- Backbone of a delivery robot, 105 kg laden. Datum: centre at floor level; x right, y forward, z up.
- Four wheel housings bolt on at x ±126, y ±330: M8 at y ±18 from there, z 167 and 251; 6 mm dowels at z 190 and 228.
- Deck on top, z 280, riveted at x ±106.
- Battery slides in from the left: y ±100, z 154 to 256, home at x 85. Its rails rivet down at x −95 and 60, y ±84; its socket takes M5 at x 100, y ±30.
- Steering motors, 62 square, hang at (−60, 175) and (60, −175) and drop out downward. A cover 90 mm square closes the floor under each, on M4 clinch nuts 39 mm each way from the motor's axis.
- Six boards, x 0 and ±72, y ±278, on 40 × 92 holes.
- Lead sockets, 20 mm: y ±222, z 168.
- End covers: screws x ±85, z 175.5 and 245.5.
- Worst load: 3.7 kN up, 171 mm outside a wall (estimate).
- Road spray. A pan with side doors encloses the openings round the battery; foam plugs and sealer close the corners. 1,000 yearly.

All wheel loads meet here, and six boards live inside. I fold a trough from one sheet of 5052, 4 mm thick: 252 wide, 138 high and 752 long. Its side walls turn inward at the top as lips, and the deck riveted on them closes the trough to a box.

The kerb load sets the wall. 3.7 kN at 171 mm is 633 Nm on a housing. If it tips about the top of the wall's flat, where the bend begins, 105 mm above the lower bolts, each of those pulls with 3.0 kN. That brings the 4 mm wall near its yield, so a drop test is due.

The left wall is open for 216 mm where the battery enters, and the right one has a smaller window. Two 68 mm square holes in the floor let the steering motors drop out. The lower corners are relieved so that ends and sides fold without tearing, and two 10 mm holes take drains. Powder coating keeps off road salt.

The part in build123d (millimetres):

```python
"""Spine."""

import math
from build123d import *

ADD = Mode.ADD
CUT = Mode.SUBTRACT
SIDES = (-1, 1)
PIVOT_Y = 330
CRANK_AT = (-60, 175)
DECK_Z = 280
SPINE_HALF, SPINE_Z, SPINE_T, SPINE_FRONT, SPINE_REAR, SPINE_LIP = 126, 142, 4, 366, -386, 96
NOSE_H = 138
NOSE_BOSSES = (85, 35)
BATTERY_Z = (154, 256)
BOARD_AT = ((-72, 278), (0, 278), (72, 278))
BOARD_HOLES = (20, 46)
RIVET_HOLE, CLINCH_HOLE = 4.2, 5.4
VALVE_D = 10
SPINE_VALVES = [(0, 346), (0, -360)]
HOUSING_BOLTS = (18, (167, 251))
HOUSING_DOWELS = (190, 228)
HATCH_HOLE = 68
SOCKET_AT = (222, 168)
SOCKET_D = 20


def corners(half, about=(0, 0)):
    return [(about[0] + a * half[0], about[1] + b * half[1]) for a in SIDES for b in SIDES]


SPINE_RIVETS = [(s * 106, y) for s in SIDES for y in (-355, -305, -262, -125, 125, 262, 305, 345)]
RAIL_RIVETS_X, RAIL_RIVETS_Y = (-95, 60), 84
HATCH_SCREWS = corners((39, 39))
BOARD_SCREWS = [(s * x, s * y) for s in SIDES for at in BOARD_AT for x, y in corners(BOARD_HOLES, at)]
SOCKET_SCREWS = [(100, s * 30) for s in SIDES]


def outline(*points):
    """A polygon; a third number rounds that corner."""
    with BuildSketch() as s:
        Polygon(*[p[:2] for p in points], align=None)
        for radius in {p[2] for p in points if len(p) > 2}:
            spots = [Vector(p[:2]) for p in points if p[2:] == (radius,)]
            fillet([v for v in s.vertices() if any((Vector(v) - p).length < 1e-5 for p in spots)], radius)
    return s.sketch


def both_sides(*points):
    """The points of a right half, and their mirror images."""
    return [*points, *[(-p[0], *p[1:]) for p in points[::-1]]]


def oblong(w, h, r=0, at=(0, 0)):
    with BuildSketch() as s:
        with Locations(at):
            RectangleRounded(w, h, r) if r else Rectangle(w, h)
    return s.sketch


def span(a, b, r=0):
    return oblong(abs(a[1] - a[0]), abs(b[1] - b[0]), r, (sum(a) / 2, sum(b) / 2))


def discs(d, points=((0, 0),)):
    with BuildSketch() as s:
        with Locations(*points):
            Circle(d / 2)
    return s.sketch


def folded(t, *points):
    """The section of sheet of thickness t along a middle line, bent at an inner radius of t."""
    with BuildSketch() as s:
        with BuildLine():
            FilletPolyline(*points, radius=1.5 * t)
        trace(line_width=t)
    return s.sketch


def pad(axis, sketch, start, end, mode=ADD, taper=0):
    plane = {"x": Plane.YZ.offset(start), "y": Plane.XZ.offset(-start), "z": Plane.XY.offset(start)}[axis]
    way = Vector(*[math.copysign(axis == a, end - start) for a in "xyz"])
    extrude(plane * sketch, abs(end - start), dir=way, taper=taper, mode=mode)


def bore(axis, d, points, start, end):
    pad(axis, discs(d, points), start, end, CUT)


def brick(x, y, z, mode=ADD):
    pad("z", span(x, y), *z, mode)


def nose_screws():
    return corners(NOSE_BOSSES, (0, DECK_Z - 0.5 - NOSE_H / 2))


t, mid = SPINE_T, SPINE_T / 2
flat, floor, relief = SPINE_HALF - 2 * t, SPINE_Z + mid, 2 * t + 2
wide, lip = SPINE_HALF - t - 0.5, DECK_Z - t - 0.5
end_wall = outline(*both_sides((wide, SPINE_Z + relief), (wide, lip, t), (SPINE_LIP - 0.5, lip), (SPINE_LIP - 0.5, DECK_Z - 0.5)))
with BuildPart() as p:
    pad("x", folded(t, (SPINE_REAR + mid, lip), (SPINE_REAR + mid, floor), (SPINE_FRONT - mid, floor), (SPINE_FRONT - mid, lip)), 3 - flat, flat - 3)
    brick((-flat, flat), (SPINE_REAR + relief, SPINE_FRONT - relief), (SPINE_Z, SPINE_Z + t))
    pad("y", end_wall, SPINE_FRONT, SPINE_FRONT - t)
    pad("y", end_wall, SPINE_REAR, SPINE_REAR + t)
    for s in SIDES:
        wall = s * (SPINE_HALF - mid)
        pad("y", folded(t, (s * (flat - 1), floor), (wall, floor), (wall, DECK_Z - mid), (s * SPINE_LIP, DECK_Z - mid)), SPINE_REAR, SPINE_FRONT)
        for end, way in ((SPINE_FRONT, -1), (SPINE_REAR, 1)):   # corner reliefs
            brick((s * (flat - 3), s * 130), (end, end + way * relief), (SPINE_Z, SPINE_Z + relief), CUT)
    across = -SPINE_HALF, SPINE_HALF
    bore("x", 9, [(s * PIVOT_Y + a * HOUSING_BOLTS[0], z) for s in SIDES for a in SIDES for z in HOUSING_BOLTS[1]], *across)
    bore("x", 6.3, [(s * PIVOT_Y, z) for s in SIDES for z in HOUSING_DOWELS], *across)
    pad("x", span((-108, 108), (120, BATTERY_Z[1] + 3), 5), -130, -flat + 2, CUT)   # the battery's way
    pad("x", span((-100, 100), (172, 250), 8), flat, 130, CUT)
    bore("x", SOCKET_D + 0.2, [(s * SOCKET_AT[0], SOCKET_AT[1]) for s in SIDES], *across)
    bore("y", 4.8, nose_screws(), SPINE_REAR, SPINE_FRONT)
    z = SPINE_Z, SPINE_Z + t
    pad("z", span((-98, 75), (-66, 66), 15), *z, CUT)
    for s in SIDES:   # hatches
        at = s * CRANK_AT[0], s * CRANK_AT[1]
        pad("z", oblong(HATCH_HOLE, HATCH_HOLE, 6, at), *z, CUT)
        bore("z", CLINCH_HOLE, [(at[0] + x, at[1] + y) for x, y in HATCH_SCREWS], *z)
    bore("z", 4.2, BOARD_SCREWS, *z)
    bore("z", 5.5, SOCKET_SCREWS, *z)
    bore("z", VALVE_D, SPINE_VALVES, *z)
    bore("z", RIVET_HOLE, [(x, s * RAIL_RIVETS_Y) for x in RAIL_RIVETS_X for s in SIDES], *z)
    bore("z", RIVET_HOLE, SPINE_RIVETS, DECK_Z - t, DECK_Z)

result = p.part
```
